Main platform of an indoor tracked robot, 2.7 kg with payload; 200 a year. Datum: plan centre, camera end at -x. Sizes in mm.
- Below, four wheel brackets. Each has M4 threads at its axle's x, y ±79, and 13 either side of it, y ±75; the outer two have collars 5.44 across, 1.5 high. Rear axles x = 83.75. Front axles x = -83.75, sliding 3 forward and 5 back. Skew under 0.15°.
- Electronics, x 12 to 112: M3 at x 34.5 and 89.5, y ±61.5. Lead grommets: 16 at (100, ±20), 10 at (4.5, 0).
- Camera bracket: M3 at x -106.5 and -85.5, y ±25.5. Its feet reach from x -111 to -81, y ±16.5 to ±30.5. The level camera reaches x = -111.
- Radio below: M2.5 at (-43, -35), (-13, -35), (-11, 12); plug at (-23, 31); 8.4 aerial at (-23.5, -79); leads near (-25, 76).
- Cover the belts' upper runs, y 86 to 101, their tops 9.3 below the deck's underside.
- Students attach 0.5 kg.

Every bolted neighbour meets one plane, so a flat sheet does the job: 5052, 2 mm, laser cut. The full 26.5 N at mid-span between axles gives about 8 MPa. At 232 x 204 mm it reaches past the electronics and the level camera and covers the upper belt runs.

Axle skew decides the bracket holes. The outer two at each bracket are milled to 5.5 mm after cutting; 0.06 mm of play over 26 mm is 0.13°. At the front they become slots with 8 mm between end centres. The middle slot lies 4 mm further out, which leaves a 1.4 mm web between slots. In one line there would be no web left.

Two 16 mm ports at x = -25, y ±76 pass the aerial on one side and leads on the other. An 18 mm port gives access to the radio's plug. Fourteen spare 4 mm holes take the students' screws or ties. All but the two at y ±67 lie over the belts, so there screws, nuts and ties may hang at most 6 mm below the deck, which leaves 3.3 mm to the belt. There is also an M3 pattern of 32 x 36 mm at the nose, but the camera bracket's feet overlap its holes by 0.7 mm, so it can be used only with that bracket off.

CAD program (build123d, mm):

```python
"""Deck."""

from build123d import *

DECK_L, DECK_W, DECK_T, DECK_R = 232, 204, 2, 20
M25_CLEAR, M3_CLEAR, M4_CLEAR = 2.9, 3.4, 4.5
CORNER_HOLE = 97
SIDE_HOLES_X, SIDE_HOLES_Y = (-58, -18, 22, 62), 91
NOSE_HOLE, SPARE_D = (-106, 67), 4
NOSE_PATTERN = (32, 36)
PORT, PORT_D = (-25, 76), 16
VIDEO_PORT, VIDEO_PORT_D = (-23, 31), 18
LEAD_PORT, LEAD_PORT_D = (4.5, 0), 10
HARNESS_X, HARNESS_Y, HARNESS_PORT_D = 100, 20, 16  # under the stack
GUIDE_D = 5.5  # each bracket's two outer holes or slots are milled wider, to take its collars
SLOT_AHEAD, SLOT_BEHIND = 3, 5  # the idlers' travel: ahead for tension, and 5 behind to lift a belt over the flanges
PITCH, TEETH, BELT_TEETH = 5, 29, 96
WHEELBASE = (BELT_TEETH - TEETH) * PITCH / 2
BRACKET_SCREWS = ((-13, 75), (0, 79), (13, 75))
COLLARS = BRACKET_SCREWS[::2]
BOX_X = 12
BOX_L = 100
POST_PATTERN = (55, 123)
POSTS = [(BOX_L / 2 + i * POST_PATTERN[0] / 2, j * POST_PATTERN[1] / 2) for i in (-1, 1) for j in (-1, 1)]
RADIO_PILLARS = ((-43, -35), (-13, -35), (-11, 12))
PAN_X = -96
HAT_SCREWS = (21, 51)


def bracket_holes(screws, d):
    """The motor brackets' holes and the idler brackets' slots."""
    with BuildSketch() as holes:
        for side in (-1, 1):
            with Locations(*[(WHEELBASE / 2 + x, side * y) for x, y in screws]):
                Circle(d / 2)
            with Locations(*[(x - WHEELBASE / 2 + (SLOT_BEHIND - SLOT_AHEAD) / 2, side * y) for x, y in screws]):
                SlotCenterToCenter(SLOT_AHEAD + SLOT_BEHIND, d)
    return holes.sketch


def deck_outline():
    with BuildSketch() as deck:
        RectangleRounded(DECK_L, DECK_W, DECK_R)
        with GridLocations(2 * CORNER_HOLE, 2 * CORNER_HOLE, 2, 2):
            Circle(SPARE_D / 2, mode=Mode.SUBTRACT)
        for side in (-1, 1):
            with Locations((NOSE_HOLE[0], side * NOSE_HOLE[1]), *[(x, side * SIDE_HOLES_Y) for x in SIDE_HOLES_X]):
                Circle(SPARE_D / 2, mode=Mode.SUBTRACT)
            with Locations((PORT[0], side * PORT[1])):
                Circle(PORT_D / 2, mode=Mode.SUBTRACT)
            with Locations((HARNESS_X, side * HARNESS_Y)):
                Circle(HARNESS_PORT_D / 2, mode=Mode.SUBTRACT)
        add(bracket_holes(BRACKET_SCREWS, M4_CLEAR), mode=Mode.SUBTRACT)
        with Locations((PAN_X, 0)):
            with GridLocations(*HAT_SCREWS, 2, 2):
                Circle(M3_CLEAR / 2, mode=Mode.SUBTRACT)
            with GridLocations(*NOSE_PATTERN, 2, 2):
                Circle(M3_CLEAR / 2, mode=Mode.SUBTRACT)
        with Locations(*[(BOX_X + x, y) for x, y in POSTS]):
            Circle(M3_CLEAR / 2, mode=Mode.SUBTRACT)
        with Locations(*RADIO_PILLARS):
            Circle(M25_CLEAR / 2, mode=Mode.SUBTRACT)
        with Locations(VIDEO_PORT):
            Circle(VIDEO_PORT_D / 2, mode=Mode.SUBTRACT)
        with Locations(LEAD_PORT):
            Circle(LEAD_PORT_D / 2, mode=Mode.SUBTRACT)
    return deck.sketch


with BuildPart() as deck:
    extrude(deck_outline(), DECK_T)
    extrude(bracket_holes(COLLARS, GUIDE_D), DECK_T, mode=Mode.SUBTRACT)

result = deck.part
```
